The top beam of a flooded deep-sea vehicle's frame is split at a bulkhead joint. Each half is a 5 mm titanium web with a flange to port only, and I need the matching flange to starboard.

Take the bulkhead's face and the web's middle plane as datums, with heights from the middle of the beam's fore half, which is 110 mm deep at the joint. The aft half has the same lower edge there, but stands taller. The web has three M6 clearance holes 28 mm from the bulkhead, at heights −39, 0 and +39. The bulkhead has three more at the same heights, 26.5 mm to starboard of the web's middle plane. Bolt heads and lock nuts, 10 mm across flats, must sit flat.

When the crane snatches, this side of the joint takes a pull of 4,800 N square to the bulkhead. The part lives in seawater down to 6,000 m. The shop can't weld titanium. We need four a year, two for each vehicle.

The pull has to turn a corner, from the web into the bulkhead, so the part is an angle. I bend it from 5 mm titanium grade 2, the metal of web and bulkhead, which avoids a galvanic pair with them in the sea. Laser cutting and one bend need no special die and no weld.

It is as deep as the beam's fore half, 110 mm, so all of that depth resists bending. With the bolts taken as a hinge, the corner sees 4,800 N × 21.5 mm on a 110 × 5 mm section: 225 MPa. The pull itself adds 9 MPa over the same 550 mm², which makes 234, against a yield of 275.

The bend's inner radius is 12.5 mm, 2.5 thicknesses, to avoid cracks. It ends 20 mm from the web's middle plane, so a nut's corners at 26.5 mm just clear it, by 0.7 mm. The leg along the web is 40 mm long and leaves 12 mm beyond its bolts. Six 6.6 mm holes take the M6 bolts. The three in the bulkhead leg begin 3.2 mm from the bend, less than the plate's thickness, and the bend would pull them oval, so they are drilled after it.

The part in FreeCAD (millimetres):

```python
"""Spine cleat."""

import math
import FreeCAD as App
import Part
from FreeCAD import Vector

PLATE = 5
BEND_R = 2.5 * PLATE  # 2.5 thicknesses, as in ASTM B265's bend test for grade 2 sheet of 1.8 to 4.75 mm
SPINE_DEPTH = 110
SPINE_FLANGE = 33
SPINE_BOLT_Y = 21.5
SPINE_BOLT_Z, CLEAT_L, CLEAT_BOLT_X = (16, 55, 94), 40, 28
M6_CLEAR = 6.6
X, Y, Z = Vector(1, 0, 0), Vector(0, 1, 0), Vector(0, 0, 1)


def folded():
    """Section of the cleat's plate, with the brake's radius in the bend."""
    bottom, top = -SPINE_FLANGE - PLATE, -PLATE / 2
    outer = BEND_R + PLATE
    z = -SPINE_DEPTH / 2
    centre = Vector(outer, top - outer, z)
    diagonal = Vector(-math.sqrt(0.5), math.sqrt(0.5), 0)

    p1 = Vector(0, bottom, z)
    p2 = centre - X * outer
    p3 = centre + Y * outer
    p4 = Vector(CLEAT_L, top, z)
    p5 = Vector(CLEAT_L, top - PLATE, z)
    p6 = centre + Y * BEND_R
    p7 = centre - X * BEND_R
    p8 = Vector(PLATE, bottom, z)
    curves = [
        Part.LineSegment(p1, p2),
        Part.Arc(p2, centre + diagonal * outer, p3),
        Part.LineSegment(p3, p4),
        Part.LineSegment(p4, p5),
        Part.LineSegment(p5, p6),
        Part.Arc(p6, centre + diagonal * BEND_R, p7),
        Part.LineSegment(p7, p8),
        Part.LineSegment(p8, p1),
    ]
    return Part.Face(Part.Wire([c.toShape() for c in curves]))


def cleat_holes():
    holes = []
    for rise in SPINE_BOLT_Z:
        z = rise - SPINE_DEPTH / 2
        holes.append(Part.makeCylinder(M6_CLEAR / 2, PLATE + 2, Vector(CLEAT_BOLT_X, -PLATE / 2 + 1, z), -Y))
        holes.append(Part.makeCylinder(M6_CLEAR / 2, PLATE + 2, Vector(-1, -SPINE_BOLT_Y - PLATE, z), X))
    return holes


def make_spine_cleat():
    """A second flange, to starboard, for each half of the top beam at its bulkhead joint. In the crane's snatch it shares a pull of 9.6 kN with the port flange, at about 234 MPa."""
    cleat = folded().extrude(Z * SPINE_DEPTH)
    return cleat.cut(cleat_holes())


result = make_spine_cleat()
Part.show(result)
```
